A 169 kg spinning probe stands on this ring at launch, at 7 g along and 2 g across, its mass at most 440 mm ahead. The launcher's V-band needs a 328 mm lip, 5 mm thick at its root, over a 322 mm groove, 9 mm wide at the bottom, with a 15° flank; its keys need slots 8 mm wide and 2.5 mm deep at 135° and 310°.

In front sit four legs (0°, 90°, 180°, 270°), each with four M5 screws, 139 and 151 mm out, at +18 and −1 mm sideways; four valve blocks (60°, 150°, 240°, 330°), each with two M4, 147 mm out and 82 mm apart; a transducer with two M4, 16 mm apart, 140 mm out at 20°; and an M12 drain valve 140 mm out at 200°. Behind stands a 12 mm rod at x 90, y −43, held by an M6 screw from the front. A thruster's 36 mm stem passes the centre, held by four M4 on a 55 mm circle from 105°. Tube nuts round the stem must be reached from behind. Four a year.

One flat plate for everything in front and one stiff rim for the clamp make a shallow dish. At four a year it is turned and milled from 6061-T6 plate, with no casting to pay for.

The web is 4 mm and the rim 6 mm thick and 20 mm high. The clamp's groove leaves 3 mm of rim. There the axial load gives 11,600/(π × 319 × 3) = 4 MPa, and the side load, 3.3 kN at 440 mm, adds about 6 MPa. The legs' load on the thin web is the harder case: about 145 mm out, one leg pushes with 11.6/4 + 3.3 × 440/290 = 7.9 kN while the opposite one pulls with 2.1 kN. Both are to be tested.

Four 80 mm holes between the valve blocks let a hand and a spanner through to the tube nuts, and take out weight. They reach from 42 to 122 mm out, clear of the thruster's flange screws and of the legs. The centre bore is 36.1 mm, so the stem centres the thruster. The two keyways are cut 2.5 mm into the aft edge; their uneven angles let the ring seat one way only.

The part in CadQuery (millimetres):

```python
"""End ring. The separation flange: the launcher's clamp band draws the sloping lip down onto its own, and lets go when it is cut. The ring's front face lies on z = 0 and its rim points aft; RING_Z is that face's place in the craft."""

from math import cos, radians, sin, tan
import cadquery as cq

GUSSET_Y = 11
GUSSET_ANGLES = [0, 90, 180, 270]
FOOT_SCREWS, FOOT_SCREW_SIDES = (139, 151), (-7, 12)  # M5, on both sides of each leg's sheet
RING_D, RING_Z, RING_H = 328, 440, 20
RING_WEB, RING_WALL, RING_CORNER = 4, 6, 1.5
BAND_GROOVE, BAND_DEPTH, BAND_ANGLE = (6, 15), 3, 15  # for the launcher's V-band clamp
KEY_W, KEY_DEPTH, KEY_ANGLES = 8, 2.5, [135, 310]  # two keys that fit one way only and pass the spin
HAND_HOLE_D, HAND_HOLE_CIRCLE, DRAIN_THREAD = 80, 164, 12
ROD_SPOT = (90, -43)
PANEL_Y = 125
HEAD_D = 36
HEAD_CIRCLE = 55
SLIP = 0.1
UNIT_ANGLES = [60, 150, 240, 330]
UNIT_R = PANEL_Y
UNIT_FOOT_SCREWS = 82
UNIT_FOOT_LINE = 22
GAUGE_SPOT = (140, 20)
GAUGE_SCREWS = 16
CLEAR = {3: 3.4, 4: 4.5, 5: 5.5, 6: 6.6}


def polar(r, angle):
    return r * cos(radians(angle)), r * sin(radians(angle))


def turned(x, y, angle):
    """The point (x, y), turned about the ring's axis."""
    c, s = cos(radians(angle)), sin(radians(angle))
    return x * c - y * s, x * s + y * c


def circle_of(d, count, start=0):
    return [polar(d / 2, start + 360 * k / count) for k in range(count)]


UNIT_FEET = [turned(UNIT_R + UNIT_FOOT_LINE, s * UNIT_FOOT_SCREWS / 2, a) for a in UNIT_ANGLES for s in (-1, 1)]
GAUGE_FEET = [turned(GAUGE_SPOT[0], s * GAUGE_SCREWS / 2, GAUGE_SPOT[1]) for s in (-1, 1)]
DRAIN_VALVE = polar(GAUGE_SPOT[0], GAUGE_SPOT[1] + 180)
HEAD_SCREWS = circle_of(HEAD_CIRCLE, 4, UNIT_ANGLES[0] + 45)
RING_SCREWS = UNIT_FEET + HEAD_SCREWS + GAUGE_FEET
FOOT_BOLTS = [turned(r, GUSSET_Y - side, a) for a in GUSSET_ANGLES for r in FOOT_SCREWS for side in FOOT_SCREW_SIDES]
HAND_HOLES = circle_of(HAND_HOLE_CIRCLE, 4, UNIT_ANGLES[0] + 45)  # between the units, for the tube nuts on the injector
HEAD_BORE = HEAD_D + SLIP
BAND_ROOT, BAND_RISE = RING_D / 2 - BAND_DEPTH, BAND_DEPTH * tan(radians(BAND_ANGLE))
BAND = [(RING_D / 2, BAND_GROOVE[0]), (RING_D / 2, BAND_GROOVE[1] + BAND_RISE), (BAND_ROOT, BAND_GROOVE[1]), (BAND_ROOT, BAND_GROOVE[0])]

part = (
    cq.Workplane("XY")
    .circle(RING_D / 2)
    .extrude(RING_H)
    .faces(">Z")
    .workplane()
    .circle(RING_D / 2 - RING_WALL)
    .cutBlind(RING_WEB - RING_H)
    .faces(">Z[1]")
    .edges()
    .fillet(RING_CORNER)
)
part = part.cut(cq.Workplane("XZ").polyline(BAND).close().revolve(360, (0, 0, 0), (0, 1, 0)))

key = cq.Workplane("XY").box(4 * RING_WALL, KEY_W, 2 * KEY_DEPTH).translate((RING_D / 2, 0, RING_H))
for angle in KEY_ANGLES:
    part = part.cut(key.rotate((0, 0, 0), (0, 0, 1), angle))

result = (
    part.copyWorkplane(cq.Workplane("XY", origin=(0, 0, RING_WEB)))
    .pushPoints([(0, 0)])
    .hole(HEAD_BORE)
    .pushPoints(HAND_HOLES)
    .hole(HAND_HOLE_D)
    .pushPoints(RING_SCREWS)
    .hole(CLEAR[4])
    .pushPoints([ROD_SPOT])
    .hole(CLEAR[6])
    .pushPoints(FOOT_BOLTS)
    .hole(CLEAR[5])
    .pushPoints([DRAIN_VALVE])
    .hole(DRAIN_THREAD + 0.5)
)
```
